Gear pins in a servo end in bosses of glass-filled nylon. Each such end needs a piece that locates the pin and gives the gear a face to run against.

From that running face, z = 0, into the boss:
- The pin is hardened, 2.0 mm across, stands still and reaches 1.4 to 1.8 deep. It must slip in by hand with hardly any play.
- The boss is 5.6 mm across, its face lies 0.2 to 0.3 behind the running face, and 2.6 of depth is available. Its hole will be made to suit.
- Steel gear ends, 3.4 to 5.1 across, rub on the face, greased, at up to 3,960 rpm. End thrust is slight.
- At stall the pin pushes sideways with up to 210 N.

There are three in each servo, so 300,000 a year.

In bare nylon the pin would press with 210 / (2.0 × 1.4) = 75 MPa. A bush 3.6 across, with 1.2 of full-width seat, brings that down to about 49 MPa and still leaves the boss 1.0 of wall.

Free-cutting brass C360 suits both the greased steel face and a bar lathe. The bush is turned, knurled outside so that it keys into the nylon, and reamed to 2.01, just enough for the pin to slip in.

A flange, 4.4 across and 0.3 thick, forms the running face and stops the bush at its depth when it is pressed in. The length of 1.8 covers the deepest pin. The far end is tapered as a lead-in, and the bore has a small chamfer at the running face.

The part in build123d (millimetres):

```python
"""Pin bush. Its knurl is not drawn: the outside is left smooth."""

from build123d import *

LEAD_IN = 0.3
BUSH_D, BUSH_L, BUSH_BORE, BUSH_FLANGE_D, BUSH_FLANGE_H = 3.6, 1.8, 2.01, 4.4, 0.3
GEAR_EDGE = 0.1


def half_section(*points):
    """The face that a turned piece is revolved from, through (diameter, z)."""
    with BuildSketch(Plane.XZ, mode=Mode.PRIVATE) as section:
        with BuildLine():
            Polyline(*[(d / 2, z) for d, z in points], close=True)
        make_face()
    return section.sketch


def bush_outline():
    return [(BUSH_D - 2 * GEAR_EDGE, BUSH_L), (BUSH_D, BUSH_L - LEAD_IN), (BUSH_D, BUSH_FLANGE_H), (BUSH_FLANGE_D, BUSH_FLANGE_H), (BUSH_FLANGE_D, 0)]


with BuildPart() as bush:
    revolve(half_section((BUSH_BORE, BUSH_L), *bush_outline(), (BUSH_BORE + 2 * GEAR_EDGE, 0), (BUSH_BORE, GEAR_EDGE)))

result = bush.part
```
